Please design the left front top rail of a mower's frame. It slopes down forward at 14°. Distances run along its top face from the ridge.

- At 0 it meets a rear rail of 25 × 30 mm tube that slopes 10.5° the other way. At 432 it meets an upright post of the same tube. Nothing stands under the ridge: the rear rail runs 466 mm down to a post of its own. The front post is 165 mm high and the rear one 184, and both are welded to the side plate at one level.
- The hood lies on top. Its two M5 studs, 40 mm long, come down the centre line at 190 and 370 and take nuts below.
- The top cover has M5 threads against the inner face, at 40 and 120, 17 mm below the top. Their screws go in from outside.
- A side panel then covers the outer face as far as 140, only 1 mm away. Its M5 screw is at 104, 10 mm down.
- A cable clip's M5 screw enters the underside at 70.

In a roll-over the rail may take 1.6 kN anywhere along it. 400 a year.

Both neighbours are 25 × 30 tube, so the rail is the same section in S235 with a 2 mm wall, 30 mm deep. It is sawn with two mitres that halve the angles at its joints: 12.25° at the ridge and 38° at the post.

The worst section is at the stud hole near mid-span. With no post under the ridge, both rails and their posts bend as one frame, 877 mm long. Taken with one section throughout and hinged feet that cannot spread, it pushes outward at the feet with 0.37 of a load at that hole, or 592 N. The hole lies 235 mm from the frame's front end and 223 mm above the feet, so the moment is 1,600 × 235 × 642 / 877 − 592 × 223, or 143,000 N mm. Over 1,270 mm³ that is 113 MPa, and the thrust along the rail adds 5: 118 MPa, against 235.

A load on the ridge itself puts as much moment through the mitre there, 89 MPa in the full tube. It pushes outward at the feet with 0.48 of itself, so the mitre at the front post takes 0.48 × 1,600 × 165, or 127,000 N mm: 79 MPa. Both welds must run all round and through the full wall. The one at the ridge is then ground flush on top and outside, to clear the top cover and the side panel.

The cover's screw heads must not stand out under the side panel. Each gets an 11 mm hole in the outer wall and a 6 mm hole in the inner one, so the head passes in and seats inside the tube. The hood's studs pass through 6.5 mm holes in top and bottom. Panel and clip screws have no access behind, so their 7 mm holes take rivet nuts.

The part in CadQuery (millimetres):

```python
"""Left front rail."""

import math
import cadquery as cq

TUBE_W, TUBE_H, TUBE_WALL, TUBE_R = 25, 30, 2, 3
CLEAR = {3: 3.4, 4: 4.5, 5: 6, 6: 6.6, 8: 9, 10: 11}  # clearance holes
RIVET_NUT_D = 7
FRONT_X = 407
RIDGE_X = -12
FRONT_SLOPE = 14
REAR_SLOPE = 10.5
FRONT_RAIL_L = (FRONT_X - RIDGE_X) / math.cos(math.radians(FRONT_SLOPE))
FRONT_MITRE = (90 - FRONT_SLOPE) / 2
RIDGE_MITRE = (FRONT_SLOPE + REAR_SLOPE) / 2
HOOD_STUD_U = (190, 370)
HOOD_STUD_HOLE = 6.5
COVER_SCREW_U, SKIRT_SCREW_N, DRIVER_HOLE = (40, 120), -17, 11  # driven from outside, through holes behind the side panels
PANEL_EDGE = 10  # from a side panel's edge to its screws
PANEL_FRONT_U = (104,)
CLIP_FRONT_U = 70


def frame_tube(start, end, start_mitre=0, end_mitre=0, outer=(), under=()):
    """A right-hand tube along x with its narrow face on z = 0. Rivet nuts: outer at (x, z), under at x."""
    short = lambda mitre: TUBE_H * math.tan(math.radians(mitre))
    section = cq.Workplane("YZ", origin=(start, 0, -TUBE_H / 2))
    bore = (
        section.rect(TUBE_W - 2 * TUBE_WALL, TUBE_H - 2 * TUBE_WALL)
        .extrude(end - start)
        .edges("|X")
        .fillet(TUBE_R - TUBE_WALL)
    )
    tube = (
        cq.Workplane("YZ", origin=(start, 0, -TUBE_H / 2))
        .rect(TUBE_W, TUBE_H)
        .extrude(end - start)
        .edges("|X")
        .fillet(TUBE_R)
        .cut(bore)
    )
    for x, mitre, way in ((start, start_mitre, 1), (end, end_mitre, -1)):
        if mitre:
            tube = tube.cut(
                cq.Workplane("XZ")
                .polyline([(x, 0), (x + way * short(mitre), -TUBE_H), (x, -TUBE_H)])
                .close()
                .extrude(TUBE_W, both=True)
            )
    for x, z in outer:
        tube = tube.cut(
            cq.Workplane("XZ", origin=(x, -TUBE_W / 2, z)).circle(RIVET_NUT_D / 2).extrude(-(TUBE_WALL + 1))
        )
    for x in under:
        tube = tube.cut(
            cq.Workplane("XY", origin=(x, 0, -TUBE_H)).circle(RIVET_NUT_D / 2).extrude(TUBE_WALL + 1)
        )
    return tube


def make_right_front_rail():
    return (
        frame_tube(0, FRONT_RAIL_L, RIDGE_MITRE, FRONT_MITRE, outer=[(u, -PANEL_EDGE) for u in PANEL_FRONT_U], under=[CLIP_FRONT_U])
        .copyWorkplane(cq.Workplane("XZ", origin=(0, -TUBE_W / 2, 0)))
        .pushPoints([(u, SKIRT_SCREW_N) for u in COVER_SCREW_U])
        .cboreHole(CLEAR[5], DRIVER_HOLE, TUBE_WALL + 1)
        .copyWorkplane(cq.Workplane("XY"))
        .pushPoints([(u, 0) for u in HOOD_STUD_U])
        .hole(HOOD_STUD_HOLE)
    )


piece = make_right_front_rail()

result = piece.mirror("XZ")
```
